A conveyor deck has a motor drive and a terminal unit inside it. This part carries both, with their cables, across the open space between two frame tubes.

Datum: the middle of the part, at the tubes' top level; x along the robot, y across, in mm.
- The tubes are 60 wide, at x = ±430, with M4 threads at y = -15 and 35.
- Drive: 173 x 105, M4 holes at x = 57.5 and 242.5, y = 0. Terminal: 330 x 60, M4 holes at x = -341 and 1, y = 0. Together 1.4 kg, plus cables, which leave from sockets on top, 53 mm up on the drive and 38 mm up on the terminal.
- Below it, inside each tube, an M12 screw at y = -46 with an 18 mm head must stay reachable from above.
- Frame plates stand at y = 74 and y = -70.
- A pallet stop's finger swings past this part at x = -440 to -425: its tail sweeps a radius of 80 mm round a pivot at y = -116, 90 mm above the tubes' tops.
- Dust and splinters fall through the deck from above.
- The underside is out of reach once fitted.
- 150 a year.

The load is light but the free span is 800 mm, so the tray gets its stiffness from shape: a U of 2.5 mm sheet with sides 25 mm high. It is 130 mm wide, which fits between the frame plates and takes the 105 mm drive. At 920 mm long it rests on the full width of both tubes. The stop's finger clears the side by less than 3 mm, so the sides can't be made higher.

The sides don't hold the cables, which leave the units at least 15 mm above the rims, and a loose one can reach the stop's finger. So each side has a row of 6 mm holes for cable ties, 12 mm below the rim and every 100 mm from x = -450 to 450. The ties are threaded before the tray goes in, since frame plates stand only 5 and 9 mm behind the sides. Cables that come in past the finger are tied to the side at y = 65, at x = -450 and -350: the finger reaches only to y = -36. Edge strip goes on the rim wherever a cable crosses it. On the finger's side, no cable or strip may lie on the rim between x = -445 and -420, since strip alone would fill the gap.

Galvanised DX51D needs no coating after laser cutting and bending; in a dry deck its bare cut edges are acceptable.

The units are screwed on from above into M4 clinch nuts, in 5.4 mm holes, since nobody can reach underneath. The tray itself is held by four M4 screws in 5.5 mm holes with washers, which allow for a welded frame. Two 22 mm holes let the M12 screws, heads included, pass through with the tray in place.

The part in CadQuery (millimetres):

```python
"""Deck tray."""

import cadquery as cq

CLEAR = {3: 3.4, 4: 4.5, 5: 5.5, 6: 6.6, 8: 9, 10: 11, 12: 13.5}  # clearance holes, ISO 273 medium
CLINCH_HOLE = {4: 5.4, 5: 6.4}  # for self-clinching nuts in thin sheet
ACCESS_HOLE = 22
DECK_GEAR = {
    "Conveyor drive": (173, 105, 45, 5, [(150, 0)]),
    "Deck terminal": (330, 60, 30, 18, [(-170, 0)]),
}
EAR = 12
LEG_X = 430
LEG_Y = 260
PAD_BOLT = 70
TRAY, TRAY_Y, TRAY_T, TRAY_SCREWS = (920, 130, 25), -144, 2.5, (-15, 35)
TRAY_BEND = 2.5  # inside radius
TIE_HOLE, TIE_HOLES = 6, [(x, TRAY[2] - 12) for x in range(-450, 451, 100)]  # for cable ties: diameter, places along and up the sides


def ear_holes(gear):
    return [(x + u * (l + EAR) / 2, y) for l, _, _, _, places in gear.values() for x, y in places for u in (-1, 1)]


inside = (
    cq.Workplane("XY", origin=(0, 0, TRAY_T))
    .box(TRAY[0], TRAY[1] - 2 * TRAY_T, TRAY[2], centered=(True, True, False))
    .edges("|X and <Z")
    .fillet(TRAY_BEND)
)
floor = cq.Workplane("XY", origin=(0, 0, TRAY_T))
side = cq.Workplane("XZ", origin=(0, -TRAY[1] / 2, 0))

tray = (
    cq.Workplane("XY")
    .box(*TRAY, centered=(True, True, False))
    .edges("|X and <Z")
    .fillet(TRAY_BEND + TRAY_T)
    .cut(inside)
    .copyWorkplane(floor)
    .pushPoints([(s * LEG_X, y) for s in (1, -1) for y in TRAY_SCREWS])
    .hole(CLEAR[5])
    .copyWorkplane(floor)
    .pushPoints(ear_holes(DECK_GEAR))
    .hole(CLINCH_HOLE[4])
    .copyWorkplane(floor)
    .pushPoints([(s * LEG_X, PAD_BOLT - LEG_Y - TRAY_Y) for s in (1, -1)])  # two deck screws are reached here
    .hole(ACCESS_HOLE)
    .copyWorkplane(side)
    .pushPoints(TIE_HOLES)
    .hole(TIE_HOLE)  # through both sides
)

result = tray
```
